- Outer barrel at the front of a spray head: it carries a small swirl cup and feeds it from the pump.
- Distances are from the front face, rearward along the axis.
- Spout: enters from the rear, 5.9 mm across at 22.4 and 5.3 at its end, at 6.9. Its 0.1 mm bead is at 19.9 and its bore is 2.7 mm.
- Swirl cup: enters from the front, 4.9 mm across, from 0.1 to 4.3, with a 0.1 mm bead at 3.3. Inside it is 3.2 mm across, with its floor at 1.2. Swirl grooves in that floor must be covered over the middle 2.4 mm, but open at their outer ends.
- The trigger's lip, 4.25 mm below the axis, rises against the barrel 3 to 5 mm behind the face and must stop there.
- Liquid at up to 6 bar; orifice 0.4 mm. No glue.
- Make 5 million a year.

Both neighbours are pressed in, so the barrel is PP, with sockets 0.1 mm smaller in diameter than the parts they take and grooves for their beads. At 6 bar the spout joint sees about 0.6 MPa × 22 mm² = 13 N, which the press and the bead hold.

A 1.2 mm web between the sockets carries a 2.4 mm post. The post's flat end reaches 1.2 from the face and closes the middle of the cup's floor, so liquid can enter only through the swirl grooves. It leaves a 0.4 mm gap all round inside the cup. Two 0.9 mm holes beside the post feed it; their 1.27 mm² is ten times the orifice, so they cost little pressure.

Underneath, a keel 4.15 mm from the axis at its front end meets the trigger's lip. Behind the smooth 7.2 mm front, the barrel grows from 7.8 to 9.2 mm with grooves along it. The taper helps it out of the mould.

CAD program (CadQuery, mm):

```python
"""Nozzle. Along z, from its face to its rear."""

import math
import cadquery as cq

WALL = 1.2
PRESS = 0.1  # interference of the pressed joints, on the diameter
RING = 0.1  # each pressed joint has a bead this high, which snaps into a groove as deep
SPOUT_X = -5.5
SPOUT_L = 15.5
SPOUT_R = 2.95
SPOUT_TIP_R = 2.65
SPOUT_RING_AT = 2.5
SPOUT_RING_R = SPOUT_R - (SPOUT_R - SPOUT_TIP_R) * SPOUT_RING_AT / SPOUT_L
NOZZLE_X, TIP_R, TIP_L, GRIP_R, GRIP_END_R, RIBS, GROOVE_R = -27.9, 3.6, 4.9, 3.9, 4.6, 30, 0.33
KEEL_Z, KEEL_R, KEEL_ARC = 3.7, 4.15, 24
INSERT_R = 2.4
INSERT_SUNK = 0.1
INSERT_FLOOR = 1.1
INSERT_RING_Z = 3.2
WEB_Z = 5
POST_R = 1.2
FEED_R = 0.45


def section(*points):
    """A closed outline in the XZ plane through (r, z) points."""
    return cq.Workplane("XZ").polyline(points).close()


def bulge(r, z):
    """Points of a bead or its groove on a seat of radius r, upward."""
    return (r, z - 0.5), (r + RING, z - 0.15), (r + RING, z + 0.15), (r, z + 0.5)


length, post_z, root_r, tip_r = SPOUT_X - NOZZLE_X, INSERT_SUNK + INSERT_FLOOR, SPOUT_R - PRESS / 2, SPOUT_TIP_R - PRESS / 2
slant = math.degrees(math.atan2(GRIP_END_R - GRIP_R, length - TIP_L))

nozzle = (
    section((0, post_z), (POST_R, post_z), (POST_R + 0.05, WEB_Z), (INSERT_R - 0.1, WEB_Z),
            *bulge(INSERT_R, INSERT_SUNK + INSERT_RING_Z)[::-1], (INSERT_R, post_z), (INSERT_R + 0.06, 0), (TIP_R, 0),
            (TIP_R + 0.06, TIP_L - 0.4), (GRIP_R, TIP_L), (GRIP_END_R, length), (root_r, length),
            *bulge(SPOUT_RING_R - PRESS / 2, length - SPOUT_RING_AT)[::-1], (tip_r, length - SPOUT_L),
            (tip_r - 0.15, WEB_Z + WALL), (0, WEB_Z + WALL))
    .revolve(360, (0, 0), (0, 1))
    .faces("<Z").edges(cq.selectors.RadiusNthSelector(-1)).fillet(0.5)
)

groove = (
    cq.Workplane("XY", origin=(0, 0, -0.5)).circle(GROOVE_R).extrude(length)
    .rotate((0, 0, 0), (0, 1, 0), slant)
    .translate((GRIP_R + 0.1, 0, TIP_L))
)
for i in range(RIBS):
    nozzle = nozzle.cut(groove.rotate((0, 0, 0), (0, 0, 1), i * 360 / RIBS))

keel = (
    section((TIP_R - 0.3, KEEL_Z), (KEEL_R, KEEL_Z), (GRIP_END_R + 0.05, length), (TIP_R, length))
    .revolve(KEEL_ARC, (0, 0), (0, 1))
    .rotate((0, 0, 0), (0, 0, 1), -KEEL_ARC / 2)
)
nozzle = nozzle.union(keel)  # the trigger's lip comes up against this keel

# feed holes round the post
for x in ((POST_R + INSERT_R) / 2, -(POST_R + INSERT_R) / 2):
    feed = cq.Solid.makeCone(FEED_R, FEED_R + 0.07, WALL, cq.Vector(x, 0, WEB_Z), cq.Vector(0, 0, 1))
    nozzle = nozzle.cut(cq.Workplane(obj=feed))

result = nozzle
```
